A cap over a servo motor's power connection must keep out splashes, both along its rim and where a 5.6 mm cable leaves, and this piece seals it. Taking the flat metal pad and the cap's centre as datum, x along the cable, the rim is 20.6 x 23 mm with 1.5 mm walls and stops 0.78 mm above the pad, on four feet of 3.3 mm diameter at x -4.6 and 7.5 mm, y ±9 mm; the screw holes under the feet at y +9 mm open into the motor, and the screws have a coat that seals along their threads. The cable runs 4 mm above the pad and leaves toward -x through an arch of 3.95 mm radius in the cap's wall; the cable is held elsewhere, the pad reaches 81 °C, and 60,000 are needed a year.

Two separate seals would meet at the foot of the cable arch and could leak there, so rim gasket and cable bush are one piece of nitrile rubber, moulded round a side core for the cable.

The gasket is a frame of the rim's outline, 1.5 mm wide and 1 mm thick. The cap's feet stop on the pad at 0.78 mm, which fixes the squeeze at 22% however hard the screws are turned. Round each foot the frame widens to a ring, because two of the screw holes lead into the motor. The ring seals only round the hole's mouth; water that runs down past the screw itself is stopped by the coat on its thread, so plain screws must not be fitted.

In the wall, the bush's neck has 4.2 mm radius in an arch of 3.95 mm, so closing the cap presses it onto the jacket. Outside, a nose 12 mm wide, 9.2 mm high and 2.7 mm long covers the arch's edge and supports the cable where it starts to bend.

The part in FreeCAD (millimetres):

```python
"""Cap gasket with cable bush. Gasket and cable bush in one piece; the cap's front wall squeezes its neck onto the jacket."""

import FreeCAD as App
import Part
from FreeCAD import Vector

CAP_L = 20.6
CAP_W = 23
CAP_CORNER_R = 1.8
CAP_WALL = 1.5
CAP_SCREWS_X = (-4.6, 7.5)
CAP_SCREW_Y = 9
CAP_FOOT_D = 3.3
CAP_GASKET_T = 1
POWER_CABLE = 5.6
POWER_CABLE_Z = 4
NOSE_W, NOSE_H, NOSE_L = 12, 9.2, 2.7
NECK_R = 4.2
BUSH_END = -CAP_L / 2 + CAP_WALL
CAP_SCREWS = [(x, j * CAP_SCREW_Y) for x in CAP_SCREWS_X for j in (-1, 1)]


def rounded_plate(length, width, radius):
    """A plate of the gasket's thickness, centred on the origin, with rounded corners."""
    plate = Part.makeBox(length, width, CAP_GASKET_T, Vector(-length / 2, -width / 2, 0))
    corners = [e for e in plate.Edges if e.BoundBox.ZLength > CAP_GASKET_T / 2]
    return plate.makeFillet(radius, corners)


def arch(r, x, z=0):
    """The bush's section at x: round over the cable, flat below."""
    left = Vector(x, -r, POWER_CABLE_Z)
    right = Vector(x, r, POWER_CABLE_Z)
    top = Part.Arc(right, Vector(x, 0, POWER_CABLE_Z + r), left).toShape()
    base = Part.makePolygon([left, Vector(x, -r - 0.15, z), Vector(x, r + 0.15, z), right])
    return Part.Face(Part.Wire([top] + base.Edges))


wall = -CAP_L / 2

gasket = rounded_plate(CAP_L, CAP_W, CAP_CORNER_R)
gasket = gasket.cut(rounded_plate(CAP_L - 2 * CAP_WALL, CAP_W - 2 * CAP_WALL, 0.9))
lugs = [Part.makeCylinder(CAP_W / 2 - CAP_SCREW_Y - 0.01, CAP_GASKET_T, Vector(x, y, 0)) for x, y in CAP_SCREWS]
feet = [Part.makeCylinder(CAP_FOOT_D / 2 + 0.02, CAP_GASKET_T + 2, Vector(x, y, -1)) for x, y in CAP_SCREWS]
gasket = gasket.multiFuse(lugs).removeSplitter().cut(feet)

nose_points = [
    Vector(wall, -NOSE_W / 2, 0),
    Vector(wall, NOSE_W / 2, 0),
    Vector(wall, NOSE_W / 2 - 0.2, NOSE_H),
    Vector(wall, 0.2 - NOSE_W / 2, NOSE_H),
]
nose = Part.Face(Part.makePolygon(nose_points + nose_points[:1])).extrude(Vector(-NOSE_L, 0, 0))
shoulders = [e for e in nose.Edges if e.BoundBox.XLength > NOSE_L / 2 and e.CenterOfMass.z > NOSE_H / 2]
nose = nose.makeFillet(4.6, shoulders)
rim = [e for e in nose.Edges if e.CenterOfMass.x < wall - NOSE_L + 0.01 and e.CenterOfMass.z > 0.1]
nose = nose.makeFillet(0.6, rim)

neck = arch(NECK_R, wall).extrude(Vector(BUSH_END - wall, 0, 0))
gasket = gasket.multiFuse([nose, neck]).removeSplitter()

cable = Part.makeCylinder(
    POWER_CABLE / 2, NOSE_L + CAP_WALL + 2, Vector(wall - NOSE_L - 1, 0, POWER_CABLE_Z), Vector(1, 0, 0)
)
result = gasket.cut(cable).removeSplitter()
Part.show(result)
```
